Background: a toy car has an open tail, through which the child watches the gears. This part spans the opening at the top, spaces the walls and holds the back of the roof.

- Walls: inner faces 61 mm apart, 2.5 mm thick. Each has a slot 5 mm high and 2.5 mm wide, centred 8 mm below the roof's underside.
- Roof: 2.5 mm thick, pressed on from above, with two slots 8 mm long (across the car) and 2.5 mm wide, each 20 mm from the middle.
- View: over the middle 50 mm, keep clear from 8 mm below the roof's underside.
- Loads: 20 N at each roof slot when the roof is pressed on or pulled off; up to 35 N from a leaning hand, spread over the middle 46 mm.
- Put together by a child, without tools or glue; 50,000 a year.

The wall slots lie lower than the view allows the middle of the beam to reach, so the depth has to change along its length. Over the middle 51 mm it is 6 mm deep. In the last 5 mm at each end the lower edge slopes down to 11 mm, which gives the wall tab a full root and the wall a tall shoulder to stand against.

I cut it by laser from 2.5 mm plywood, which fits the slots. The middle section is 2.5 x 6² / 6 = 15 mm³. A leaning hand bends it with 17.5 x (31.75 - 11.5) = 354 N mm, or 24 MPa, where I count on about 40. Pressing the roof on gives 16 MPa.

The tabs are 5 mm in the walls and 8 mm in the roof. All taper towards their ends and have round barbs 0.3 mm over the slot, so they push in by hand and stay by friction.

The part in FreeCAD (millimetres):

```python
"""Rear beam. x runs across the car from its middle and y is the height above the ground, so the roof's underside is at y = 59.
The sheet's thickness runs along z."""

import math

import FreeCAD as App
import Part
from FreeCAD import Vector

PLY, TAB, LONG_TAB = 2.5, 5, 8  # slots are as wide as the sheet, so PLY is set to each batch
GRIP = 0.3
INSIDE = 30.5  # from the middle to a wall
LINTEL_Z = 53
ROOF_Z = 59
REAR_BEAM_TAB = (55, 51)  # the wall slots' place along the car, and their height
ROOF_TAB_X = (-20, 20)


def symmetric(*points):
    """An outline given by its right half."""
    outline = [*points, *[(-x, y) for x, y in reversed(points)], points[0]]
    return Part.Face(Part.makePolygon([Vector(x, y, 0) for x, y in outline]))


def tabs(places, tab=TAB, turn=0):
    """Tabs that point to +y before they are turned. They taper to lead in, and a round barb on each edge crushes in the slot."""
    tip = tab / 2 - PLY / math.tan(math.radians(76))
    shape = symmetric((tab / 2, -PLY / 2), (tip, PLY / 2)).extrude(Vector(0, 0, PLY))
    barb_x = (tab + GRIP - 2) / 2
    shape = shape.multiFuse([Part.makeCylinder(1, PLY, Vector(x, 0, 0)) for x in (-barb_x, barb_x)])
    shape.rotate(Vector(0, 0, 0), Vector(0, 0, 1), turn)
    return [shape.translated(Vector(x, y, 0)) for x, y in places]


beam = symmetric(
    (INSIDE - 5, LINTEL_Z), (INSIDE, REAR_BEAM_TAB[1] - 3), (INSIDE, ROOF_Z)
).extrude(Vector(0, 0, PLY))
for side in (-1, 1):
    beam = beam.multiFuse(tabs([(side * (INSIDE + PLY / 2), REAR_BEAM_TAB[1])], turn=-90 * side))
beam = beam.multiFuse(tabs([(x, ROOF_Z + PLY / 2) for x in ROOF_TAB_X], LONG_TAB))

result = beam.removeSplitter()
Part.show(result)
```
